- Clamps one wire up against a fixed metal bar in a mains meter; a screw lifts it.
- Datum: underside of the bar, z up toward the screw, mm.
- Bar: 3.2 wide in some terminals, 3.0 in others; 1.5 thick, passing right through.
- Screw: M3 x 0.5, bearing on top of the bar. Its lowest 3.5 is plain; its head starts at z 13.
- Pocket: 6.8 square at the top, about 6.35 at its floor, z -7.8. It must stop the cage from turning.
- Wire comes through an opening 3.7 wide, z -4.0 to 0.2.
- Wires: 0.5 to 4 mm², solid 0.8 to 2.3 diameter. None may slip in under the raised cage or beside the bar.
- Tightened to 0.5 N m, roughly 830 N.
- 440,000 a year.

With 440,000 a year and one constant outline, I saw the cage from drawn brass bar, then broach the window and tap the roof. Free-cutting brass suits both, and tin protects it.

The body is 6 x 6 x 14 mm. Its corners measure 8.5 mm across, so it cannot turn in the pocket. The window is 3.7 mm wide, leaving at most 0.7 mm beside the narrower bar, too little for a 0.8 mm wire. It is 5.9 mm high: 4.2 for the wire, 1.5 for the bar and 0.2 of play.

The floor is 3.6 mm thick for a reason beyond strength. With the cage fully raised, its underside is at z -3.6, only 0.4 mm above the bottom of the wire opening, so no wire gets beneath it.

The two side walls are 1.15 x 6 mm each and carry 830/13.8 = 60 MPa. The roof is 4.5 mm, one and a half screw diameters. On a 4 mm² wire about 3 mm of it is engaged, because the screw's end is plain.

The part in OpenSCAD (millimetres):

```openscad
// Terminal cage. Its roof is tapped M3; the thinnest wire passes neither beside the bar nor under the raised floor
// Here z 0 is the cage's underside, not the bar's: it lies at z -7.8 from the bar when fully lowered, -3.6 when fully raised

$fn = 96;

PLAY = 0.2;
BAR_W = 3.2;
BAR_T = 1.5;
CAGE_W = 6;
CAGE_L = 6;
CAGE_FLOOR = 3.6;
CAGE_ROOF = 4.5;
CAGE_R = 0.25;
OPENING = 4.2;
CAGE_WINDOW = [BAR_W + 2 * CAGE_R, OPENING + BAR_T + PLAY];
CAGE_H = CAGE_FLOOR + CAGE_WINDOW[1] + CAGE_ROOF;
SCREW_D = 3;
eps = 0.01;

module cage_profile() {
    difference() {
        translate([-CAGE_W / 2, 0])
            square([CAGE_W, CAGE_H]);
        translate([-CAGE_WINDOW[0] / 2, CAGE_FLOOR])
            offset(r = CAGE_R)
                offset(delta = -CAGE_R)
                    square(CAGE_WINDOW);
    }
}

module cage() {
    difference() {
        rotate([90, 0, 0])
            linear_extrude(height = CAGE_L, center = true)
                cage_profile();
        translate([0, 0, CAGE_H - CAGE_ROOF - CAGE_R])
            cylinder(d = SCREW_D, h = CAGE_ROOF + CAGE_R + eps);
    }
}

cage();
```
